Inside a PVC valve body, this part fills the thick places, so that the PVC moulded round it is nowhere much over 7 mm thick and fuses to it. From the pipe's axis and middle plane, the finished body has a solid ring from 83 to 110 mm radius and 70 mm wide, with recesses 5 mm deep in both faces out to 99 mm; a 4 mm pocket floor out to a rim at 135 to 143 mm; eight 23 mm holes on a 241.3 mm circle, each through a 34 mm boss 70 mm long; and a 170 × 110 mm platform from 156 to 175 mm up, on a 44 mm neck with a 22 mm thick rib, and on two 8 mm shoulder walls that rise from the rim at 58° to the horizontal, with a 6 mm upright rib inside each, 55.5 mm to either side of the stem's axis; walls and ribs are 70 mm wide along the pipe, and the 4 mm floor runs on between them up to the platform. The outer PVC must itself form the stem's bearings (25 mm bore above, 22 mm below, down to 125 mm) and hold four screws at 19.5 mm radius in the platform; 8,000 are needed a year.

To fuse with the outer PVC, the core is the same PVC, injection moulded. It starts as the 4 mm pocket floor itself, which stays bare, so the second mould can grip it there and in the stud holes. From this plate, ring-shaped fins rise toward both faces. In the solid ring they stand at 88.5 to 95 and 101.5 to 107 mm radius and leave gaps of about 3 to 7 mm to fill. The inner fin stops 3.5 mm short of the recess floor, the others 3.5 mm short of the faces.

Thinner fins fill the rim, shoulders and neck rib, and a 7 mm deck lies in the platform. Sleeves surround both bearings but leave 2.5 to 3.5 mm of outer PVC inside them. The deck is cut away round the screws, and a 6 mm gap in the bottom rim lets the second shot in. All fins are drafted along the pipe, the way the mould opens; a side pin bores the sleeves.

The part in FreeCAD (millimetres):

```python
"""Body core."""

from math import cos, radians, sin, sqrt, tan

import FreeCAD as App
import Part
from FreeCAD import Vector

RIB_DRAFT = 0.6
BODY_R = 143
BODY_W = 70
BOLT_CIRCLE = 241.3
BOLTS = 8
BOLT_HOLE = 23
RIM = 8
RIB = 6
SHOULDER_SLOPE, SHOULDER_RIB_X, NECK_R, FOOT_R = 58, 55.5, 22, 20
PLATFORM_L, PLATFORM_W, PLATFORM_Z, PLATFORM_T = 170, 110, 175, 19
PLATFORM_END_R = 120
PLATFORM_CORNER = 10
WEB, NECK_BORE, FOOT_BORE, FOOT_Z = 4, 25, 22, -125
SKIN, FACE_SKIN, SEAT_FIN, FACE_FIN, RIM_FIN = 2.5, 3.5, (88.5, 95), (101.5, 107), 3.5
FIN, NECK_FIN_PITCH, BOLT_FIN_ARC, SHOULDER_FIN, SLEEVE_END, DECK_Z, DECK_T = 4.5, 9.5, 8, (40, 98), 133.5, 165, 7
SCREW_PILOT = 3.8
SCREW_R = 19.5
BORE_R = 75
LINER_W = 72
LINER_FLANGE = 6
RECESS_Y = LINER_W / 2 - LINER_FLANGE

ORIGIN = Vector(0, 0, 0)
X_AXIS, Y_AXIS, Z_AXIS = Vector(1, 0, 0), Vector(0, 1, 0), Vector(0, 0, 1)


def polar(r, angle):
    return r * cos(radians(angle)), r * sin(radians(angle))


def lean(height):
    """How far a drafted wall leans in over a height."""
    return height * tan(radians(RIB_DRAFT))


def drafted_disc(r, height):
    """A disc round the Y axis that narrows from the middle plane towards -Y."""
    return Part.makeCone(r, r - lean(height), height, ORIGIN, -Y_AXIS)


def drafted_hole(r, height, x=0, z=0):
    """Room for a hole that widens from the middle plane towards -Y."""
    return Part.makeCone(r, r + lean(height), height, Vector(x, 0, z), -Y_AXIS)


def drafted_ring(inner, outer, height):
    """A ring round the Y axis, from the middle plane towards -Y."""
    return drafted_disc(outer, height).cut(drafted_hole(inner, height))


def polygon(points, y):
    """A closed outline through (x, z) points."""
    corners = [Vector(x, y, z) for x, z in points]
    return Part.makePolygon(corners + corners[:1])


def drafted_block(x, z, width, length, start, end):
    """A block that narrows along Y from start to end."""
    outlines = []
    for y, inset in ((start, 0), (end, lean(abs(end - start)))):
        w, h = width / 2 - inset, length / 2 - inset
        outlines.append(polygon([(x - w, z - h), (x + w, z - h), (x + w, z + h), (x - w, z + h)], y))
    return Part.makeLoft(outlines, True, True)


def slot_outline(pitch, width, z):
    p, w = pitch / 2, width / 2
    a, b, c, d = Vector(-p, -w, z), Vector(p, -w, z), Vector(p, w, z), Vector(-p, w, z)
    return Part.Wire(
        [
            Part.LineSegment(a, b).toShape(),
            Part.Arc(b, Vector(p + w, 0, z), c).toShape(),
            Part.LineSegment(c, d).toShape(),
            Part.Arc(d, Vector(-p - w, 0, z), a).toShape(),
        ]
    )


def drafted_slot(pitch, width, height, angle=0):
    """A slot centred on the Z axis that narrows from the XY plane towards +Z."""
    top = width - 2 * lean(height)
    slot = Part.makeLoft([slot_outline(pitch, width, 0), slot_outline(pitch, top, height)], True, True)
    return slot.rotated(ORIGIN, Z_AXIS, angle)


def arc_slot_outline(r, arc, width, y):
    """A slot bent round the Y axis, centred on +X."""
    a, w = arc / 2, width / 2
    x, z = polar(r, a)
    dx, dz = polar(w, a + 90)
    points = [
        polar(r + w, -a),
        (r + w, 0),
        polar(r + w, a),
        (x + dx, z + dz),
        polar(r - w, a),
        (r - w, 0),
        polar(r - w, -a),
        (x + dx, -z - dz),
        polar(r + w, -a),
    ]
    p = [Vector(px, y, pz) for px, pz in points]
    return Part.Wire([Part.Arc(p[i], p[i + 1], p[i + 2]).toShape() for i in (0, 2, 4, 6)])


def platform(inset=0):
    r, w = PLATFORM_END_R - inset, PLATFORM_W / 2 - inset
    end = PLATFORM_L / 2 - inset
    x = sqrt(r**2 - w**2) - (PLATFORM_END_R - PLATFORM_L / 2)
    a, b, c, d = Vector(-x, -w, 0), Vector(x, -w, 0), Vector(x, w, 0), Vector(-x, w, 0)
    outline = Part.Wire(
        [
            Part.LineSegment(a, b).toShape(),
            Part.Arc(b, Vector(end, 0, 0), c).toShape(),
            Part.LineSegment(c, d).toShape(),
            Part.Arc(d, Vector(-end, 0, 0), a).toShape(),
        ]
    )
    solid = Part.Face(outline).extrude(Vector(0, 0, PLATFORM_Z))
    upright = [edge for edge in solid.Edges if edge.BoundBox.ZLength > 1]
    return solid.makeFillet(PLATFORM_CORNER - inset, upright)


def body_core_holes():
    """Room for the second shot round both bearings and the four screws."""
    r, depth = NECK_BORE / 2 + FACE_SKIN, PLATFORM_Z - BORE_R
    holes = Part.makeCone(r, r - lean(depth), depth, Vector(0, 0, PLATFORM_Z), -Z_AXIS)
    for angle in (0, 90):
        slot = drafted_slot(2 * SCREW_R, SCREW_PILOT + FACE_SKIN, PLATFORM_T, angle)
        holes = holes.fuse(slot.rotated(ORIGIN, X_AXIS, 180).translated(Vector(0, 0, PLATFORM_Z)))
    r, depth = FOOT_BORE / 2 + SKIN, SKIN - FOOT_Z - BORE_R
    foot = Part.makeCone(r, r - lean(depth), depth, Vector(0, 0, -BORE_R), -Z_AXIS)
    return holes.fuse(foot)


def make_body_core():
    """The floor of the pockets, with a fin in each thick place. The second mould grips it by that floor and the bolt holes"""
    rim = BODY_R - RIM / 2

    # a sleeve round each bearing
    reach = (
        drafted_disc(SLEEVE_END, NECK_R)
        .fuse(drafted_block(0, DECK_Z / 2, 2 * NECK_R, DECK_Z, 0, -NECK_R))
        .cut(drafted_hole(SEAT_FIN[0] + 1, NECK_R))
    )
    sleeves = Part.makeCylinder(NECK_R - SKIN, PLATFORM_Z).fuse(
        Part.makeCylinder(FOOT_R - SKIN, PLATFORM_Z, Vector(0, 0, -PLATFORM_Z))
    )
    core = reach.common(sleeves)

    # the floor: a disc that ends inside the rim fin, and two sloping shoulders
    x, z = polar(rim, 90 - SHOULDER_SLOPE)
    x_top = x - (DECK_Z - z) / tan(radians(SHOULDER_SLOPE))
    x_low = x + RIM / tan(radians(SHOULDER_SLOPE))
    outlines = []
    for y, inset in ((0, 0), (-WEB / 2, lean(WEB / 2))):
        low = x_low - inset / tan(radians(SHOULDER_SLOPE / 2))
        top = x_top - inset * tan(radians(SHOULDER_SLOPE / 2))
        z_low, z_top = z - RIM + inset, DECK_Z - inset
        outlines.append(polygon([(-low, z_low), (low, z_low), (top, z_top), (-top, z_top)], y))
    floor = (
        drafted_disc(rim - 1, WEB / 2)
        .fuse(Part.makeLoft(outlines, True, True))
        .cut(drafted_hole(SEAT_FIN[0] + 1, WEB / 2))
    )
    for i in range(BOLTS):
        hole_x, hole_z = polar(BOLT_CIRCLE / 2, (i + 0.5) * 360 / BOLTS)
        floor = floor.cut(drafted_hole(BOLT_HOLE / 2, WEB / 2, hole_x, hole_z))
    core = core.fuse(floor)

    # behind the liner's flange
    core = core.fuse(drafted_ring(*SEAT_FIN, RECESS_Y - FACE_SKIN))

    # in the rim and the flange face; outside each bolt hole; in the shoulders, the neck rib and the top of the shoulder ribs
    height = BODY_W / 2 - FACE_SKIN
    core = core.fuse(drafted_ring(rim - RIM_FIN / 2, rim + RIM_FIN / 2, height))
    core = core.fuse(drafted_ring(*FACE_FIN, height))

    bolt_fin = Part.makeLoft(
        [
            arc_slot_outline(rim - RIM_FIN / 2, BOLT_FIN_ARC, FIN, 0),
            arc_slot_outline(rim - RIM_FIN / 2, BOLT_FIN_ARC, FIN - 2 * lean(height), -height),
        ],
        True,
        True,
    )
    for i in range(BOLTS):
        core = core.fuse(bolt_fin.rotated(ORIGIN, Y_AXIS, (i + 0.5) * 360 / BOLTS))

    along = 180 - SHOULDER_SLOPE
    dx, dz = polar(sum(SHOULDER_FIN) / 2, along)
    for side in (-1, 1):
        shoulder_fin = drafted_slot(SHOULDER_FIN[1] - SHOULDER_FIN[0], RIM_FIN, height, side * along)
        core = core.fuse(
            shoulder_fin.rotated(ORIGIN, X_AXIS, 90).translated(Vector(side * (x + dx), 0, z + dz))
        )

    neck_fin = DECK_Z - FACE_FIN[1] + 1
    for fin_x, width, length in ((NECK_FIN_PITCH / 2, FIN, neck_fin), (SHOULDER_RIB_X, RIM_FIN, DECK_T)):
        for side in (-1, 1):
            core = core.fuse(drafted_block(side * fin_x, DECK_Z - length / 2, width, length, 0, -height))

    # a deck inside the platform
    deck = drafted_block(0, DECK_Z, PLATFORM_L, DECK_T, 0, -PLATFORM_W / 2).common(platform(FACE_SKIN))
    core = core.fuse(deck)

    # the second shot enters here
    inlet = drafted_block(0, -BODY_R, RIB, 2 * RIM, -BODY_W / 2, 0)
    core = core.cut(inlet)

    core = core.fuse(core.mirror(ORIGIN, Y_AXIS))
    return core.cut(body_core_holes()).removeSplitter()


result = make_body_core()
Part.show(result)
```
